Close the open back of a band saw's bow, so that nobody reaches the blade on its wheels. Operators take the cover off to change blades.

Measure from the drive wheel's axis, x toward the idler, y up the bow. The rim is flat, from x -154 to 793 and y -157 to 170. Its corners are cut off at 45°, by 90 mm at the idler's lower end and 103 mm elsewhere. M6 threads for hand knobs lie at x 24 and 607, y -150 and 158.

Leave the throat open from x 139 to 499, up to y 121. At its foot a chip brush stands through the rim's plane from x 123 to 159, so below y -84 open it from x 119. The vise jaw also needs x 499 to 593 between y -99 and 4; a separate welded pocket closes that notch.

A bolt head stands 1.7 mm inside the rim's plane. On the rear wall a switch begins 16 mm from that plane; its tongue, on a tab welded to the cover's back, lets the saw run only with the cover on. On the upper wall a hose clip begins 14.5 mm from the plane, at x -31. A snapping blade releases ½ x 3,000 N x 1.9 mm = 2.9 J of stretch, and up to 6 J more as it springs straight from the wheels' curve. Coolant splashes inside. 2,000 a year.

A flat sheet with folded edges does this without a press tool, which 2,000 a year would hardly repay. It is DC01, 1.52 mm thick, laser-cut, bent and powder coated. Soft sheet dents if a broken blade strikes it, and does not shatter.

A lip is folded along every outer edge. It stands 1.5 mm outside the bow, so the cover drops on by hand, and overlaps the wall by 13 mm. A finger then has no straight way in, nor a splash out. At the rear wall the lip ends 3 mm short of the switch, and at the upper wall 1.5 mm short of the hose clip.

The lip also stiffens the sheet. Above the throat only a strip about 50 mm wide joins the two ends, and flat it would flap. The face must stay flat as well, with a bolt head 1.7 mm behind it.

Throat and jaw notch are one cut-out. Four 6.6 mm holes take the knobs' M6 threads.

CAD program (build123d, mm):

```python
"""Bow cover. Here the drive wheel's axis is at x 69, y 130, and x runs away from the idler; z = 0 is the rim's plane, with the bow toward +z."""

from build123d import *

CUT = Mode.SUBTRACT
Z = Vector(0, 0, 1)
SHEET_THIN = 1.52
CLEAR = {3: 3.4, 4: 4.5, 5: 5.5, 6: 6.6, 8: 9, 10: 11, 12: 13.5}
PAD_END = -470
BRUSH_U = -72
BOW_FRONT, BOW_REAR, BOW_LOW, BOW_HIGH, THROAT_U, THROAT_S = -724, 223, -27, 300, (-430, -74), 251
IDLER_SHELL = [(BOW_FRONT, 63), (-634, BOW_LOW), (PAD_END, BOW_LOW), (PAD_END, 18), (THROAT_U[0] - 8, 56), (THROAT_U[0], 114), (THROAT_U[0], BOW_HIGH), (-621, BOW_HIGH), (BOW_FRONT, 197)]
DRIVE_SHELL = [(THROAT_U[1], 73), (-20, 12), (-20, BOW_LOW), (120, BOW_LOW), (BOW_REAR, 76), (BOW_REAR, 197), (120, BOW_HIGH), (THROAT_U[1], BOW_HIGH)]
COVER_KNOB_US = [(u, s) for u in (-538, 45) for s in (-20, 288)]


def across(axis, start, end, frame):
    low, high = sorted((start, end))
    plane = {"X": Plane.YZ.offset(low), "Y": Plane.XZ.offset(-high), "Z": Plane.XY.offset(low)}[axis]
    return Plane(frame * plane.location) if frame else plane


def outline(points, radius=0):
    """A polygon as a face; a third number in a point is that corner's radius."""
    flat = [p[:2] for p in points]
    area = sum(a[0] * b[1] - a[1] * b[0] for a, b in zip(flat, flat[1:] + flat[:1]))
    face = Face(Wire.make_polygon(flat if area > 0 else flat[::-1]))
    for p in points:
        if r := p[2] if len(p) > 2 else radius:
            face = face.fillet_2d(r, [face.vertices().sort_by_distance((*p[:2], 0))[0]])
    return face


def prism(axis, points, start, end, mode=Mode.ADD, radius=0, frame=None):
    with BuildSketch(across(axis, start, end, frame)) as section:
        add(outline(points, radius))
    extrude(section.sketch, abs(end - start), mode=mode)


def boss(axis, d, start, end, places=((0, 0),), mode=Mode.ADD, frame=None):
    with BuildSketch(across(axis, start, end, frame)) as section:
        with Locations(*places):
            Circle(d / 2)
    extrude(section.sketch, abs(end - start), mode=mode)


def holes(axis, d, start, end, places=((0, 0),), frame=None):
    boss(axis, d, start, end, places, CUT, frame)


def inset(points, by):
    """An anticlockwise polygon with its sides moved inward; by is one size, or one for each side."""
    by = by if isinstance(by, list) else [by] * len(points)
    points = [Vector(*p) for p in points]
    runs = [(b - a).normalized() for a, b in zip(points, points[1:] + points[:1])]
    moved = [p + (runs[k - 1] * -by[k] + runs[k] * by[k - 1]) / runs[k - 1].cross(runs[k]).Z for k, p in enumerate(points)]
    return [(p.X, p.Y) for p in moved]


COVER_GAP = 1.5
COVER_LIP = 13
LIP_RELIEF = (0.7, 1.6)
COVER_THROAT_U = THROAT_U[1] + 4  # set back for the stock at full mitre
COVER_EDGE = inset([(BOW_FRONT, 63), (-634, BOW_LOW), *DRIVE_SHELL[3:7], *IDLER_SHELL[-2:]], -COVER_GAP)
COVER_NOTCH = [(-524, 31), (-524, 134)]
COVER_THROAT = [(THROAT_U[0] - 6, -60), (BRUSH_U + 22, -60), (BRUSH_U + 22, 46), (COVER_THROAT_U, 69), (COVER_THROAT_U, THROAT_S + 1), (THROAT_U[0], THROAT_S + 1),
                (THROAT_U[0], COVER_NOTCH[1][1]), *COVER_NOTCH[::-1], (THROAT_U[0] - 6, COVER_NOTCH[0][1])]  # both ends run on beside the teeth, toward the guides


def cover_lip(start, end, height, relief, up=Z):
    """Folds a lip up along that side of a sheet which lies to its left."""
    t, run = SHEET_THIN, Vector(*end) - Vector(*start)
    prism("X", [(3 * t, -t), (3 * t, 0), (0, 0, t), (0, height), (-t, height), (-t, -t, 2 * t)], relief, run.length - relief, frame=Plane(start, x_dir=run, z_dir=up).location)


t = SHEET_THIN
with BuildPart() as cover:
    prism("Z", inset(COVER_EDGE, t), -t, 0)
    for start, end in zip(COVER_EDGE, COVER_EDGE[1:] + COVER_EDGE[:1]):
        cover_lip(start, end, COVER_LIP, LIP_RELIEF[0])
    prism("Z", COVER_THROAT, -t, COVER_LIP, CUT)
    holes("Z", CLEAR[6], -t, 0, COVER_KNOB_US)

result = cover.part
```
